This plate ties together the top of a robot's body, under its hinged lid. From the body's centre, x to the rear, it rests on four M6 posts at (±188, ±106) mm. It carries two hinges, each on M4 screws at x = 223 and y = ±23 and ±47, with their pin at x = 247. A latch bracket hangs from M4 screws at (-230, -34) and (-186, -34), and its striker, 40 mm wide, comes down at (-208, 8).

Four M4 screws at (±80, ±163) hold the shell, whose inside measures 514 × 354 mm. A tub of 320 × 220 mm, corners R50, with an 18 mm flange, must be centred and lift out by hand. Lid lugs 40 mm wide dip through at (150, ±161), and a cable trunk passes at the rear middle. A long driver must reach through to the body floor's M6 screws at (±170, ±132) and (0, ±132), and to its M4 screws at (89, ±127) and (111, ±127). An 8 mm lid switch sits in the plate at (-200, -70), the lid's 12 mm rubber stops stand on it at (-216, ±100), and a 3 mm rod passes at (-244, 0) to free the latch without power. Leaning on the open lid presses the hinges down with 720 N. We build 100 a year.

The hinge pin overhangs the rear posts by 59 mm, so 720 N brings 42 N m, which the two side strips carry forward to the front posts. The hardest-worked place, beside the lug's opening, is about 22 mm wide. In 6 mm plate it sees roughly 130 MPa. In 4 mm it would see 2.25 times that, beyond the yield of 6061-T6.

Everything lies at one level, so a flat laser-cut plate does the job, with the fixing holes drilled in a jig.

The tub's opening is 322 × 222 mm, 1 mm clear on each side. At mid length I widen it to 304 mm across, which gives fingers 24 mm beyond the flange to lift it. The outline stays about 5 mm inside the shell. At the rear only a tongue under the hinges runs on to x = 240, slotted for the trunk. Lugs and striker get their own windows.

The part in CadQuery (millimetres):

```python
"""Rim plate. Centres the tub and carries the hinges, the latch and the top of the shell; a long driver passes it to the floor's screws"""

import math
import cadquery as cq

SHEET = 3
CLEAR = {3: 3.4, 4: 4.5, 5: 5.5, 6: 6.6}  # ISO 273 medium
BODY_L = 530
BODY_W = 370
BODY_CORNER = 122
BODY_END_R = 600
SPACER_X = 170
SPACER_Y = 132
POST_X = 188
POST_Y = 106
RIM_PLATE_T = 6
RIM_PLATE_INSET = 13
RIM_PLATE_END = 215
FINGER_NOTCH = (100, 152)
UPPER_BLOCK = (80, 163)
TUB = (320, 220, 50)
HINGE_X = 247
HINGE_Y = 35
HINGE_HOLES = (223, 24)
TRUNK_SLOT = (182, 234, 22)  # the trunk's slot in the lid above: from, to, width; only the width is used here
LUG_W = 40
LUG_STUDS = (22, 15)
STAY_Y = 150
STAY_FOOT_X = 100
STAY_HEAD_X = 150
SHOULDER = (8, 16)  # ISO 7379
LATCH_X = -208
STRIKER_Y = 8
RELEASE_X, LID_SWITCH_AT, LID_SWITCH = -244, (-200, -70), (8, 20)
SERVO_BOLTS = (44, 34)


def grid(dx, dy, x=0, y=0):
    """The four corners of a rectangle about (x, y)."""
    return [(x + i * dx / 2, y + j * dy / 2) for i in (-1, 1) for j in (-1, 1)]


def rods(d, spots):
    return cq.Workplane("XY").pushPoints(spots).circle(d / 2).extrude(RIM_PLATE_T)


def rounded(length, width, r, spots=((0, 0),)):
    """Blocks with round corners, as thick as the plate."""
    return cq.Workplane("XY").pushPoints(spots).rect(length, width).extrude(RIM_PLATE_T).edges("|Z").fillet(r)


def plan(inset):
    """The body's outline from above: straight sides, round corners, bowed ends."""
    y = BODY_W / 2 - BODY_CORNER
    bow = cq.Vector(math.sqrt((BODY_END_R - BODY_CORNER) ** 2 - y ** 2), y)
    centre, r = cq.Vector(BODY_L / 2 - BODY_END_R, 0) + bow, BODY_CORNER - inset
    ways = (bow, bow.normalized() + cq.Vector(0, 1), cq.Vector(0, 1))
    corner = [centre + way.normalized() * r for way in ways]
    end = [*((p.x, -p.y) for p in corner[::-1]), (BODY_L / 2 - inset, 0), *((p.x, p.y) for p in corner)]
    outline = cq.Workplane("XY").moveTo(*end[0])
    for side in (1, -1):
        points = [(side * px, side * py) for px, py in end]
        for k in (0, 2, 4):
            outline = outline.threePointArc(points[k + 1], points[k + 2])
        if side == 1:
            outline = outline.lineTo(-points[-1][0], points[-1][1])
    return outline.close()


def lug_studs(x=0, y=0, side=1):
    return [(x + k * LUG_STUDS[0] / 2, y + side * LUG_STUDS[1]) for k in (-1, 1)]


SPACER_SPOTS = [(i * SPACER_X, j * SPACER_Y) for i in (-1, 0, 1) for j in (-1, 1)]
POST_SPOTS = grid(2 * POST_X, 2 * POST_Y)
UPPER_BLOCK_SPOTS = grid(2 * UPPER_BLOCK[0], 2 * UPPER_BLOCK[1])
HINGE_SPOTS = [(HINGE_HOLES[0], side * HINGE_Y + k * HINGE_HOLES[1] / 2) for side in (-1, 1) for k in (-1, 1)]
SERVO_BRACKET_SPOTS = [(LATCH_X + k * SERVO_BOLTS[0] / 2, -SERVO_BOLTS[1]) for k in (-1, 1)]
FOOT_LUG_Y, HEAD_LUG_Y = STAY_Y - SHOULDER[1] / 2, STAY_Y + SHOULDER[1] / 2 + SHEET
STAY_FOOT_SPOTS = [spot for side in (-1, 1) for spot in lug_studs(STAY_FOOT_X, side * FOOT_LUG_Y, -side)]
RIM_DRILLED = [(CLEAR[4], UPPER_BLOCK_SPOTS + HINGE_SPOTS + SERVO_BRACKET_SPOTS), (CLEAR[3], [(RELEASE_X, 0)]),
               (CLEAR[6], POST_SPOTS), (LID_SWITCH[0], [LID_SWITCH_AT])]

tongue = [(HINGE_X - 7, HINGE_Y + 22), (RIM_PLATE_END, HINGE_Y + 47), (RIM_PLATE_END, BODY_W), (-BODY_L, BODY_W)]
tongue += [(x, -y) for x, y in tongue[::-1]]
plate = (
    plan(RIM_PLATE_INSET).extrude(RIM_PLATE_T)
    .intersect(cq.Workplane("XY").polyline(tongue).close().extrude(RIM_PLATE_T))
    .cut(rounded(TUB[0] + 2, TUB[1] + 2, TUB[2] + 1))
    .cut(rounded(FINGER_NOTCH[0], 2 * FINGER_NOTCH[1], 15))  # fingers reach under the tub's flange
    .cut(rounded(100, TRUNK_SLOT[2] + 4, 12, [(HINGE_X, 0)]))
    .cut(rounded(LUG_W + 16, 60, 6, [(STAY_HEAD_X + 2, side * HEAD_LUG_Y) for side in (-1, 1)]))
    .cut(rounded(LUG_W + 18, 47, 4, [(LATCH_X, STRIKER_Y - 1.5)]))
    .cut(rounded(56, 44, 12, [(LATCH_X, 62)]))
    .cut(cq.Workplane("XY").pushPoints([(-115, -138), (-115, 138)]).slot2D(84, 26).extrude(RIM_PLATE_T))
    .cut(rounded(168, 134, 12, [(-BODY_L / 2, side * BODY_W / 2) for side in (-1, 1)]))  # beyond the front posts
)
for d, spots in (*RIM_DRILLED, (9, SPACER_SPOTS + STAY_FOOT_SPOTS)):
    plate = plate.cut(rods(d, spots))

result = plate
```
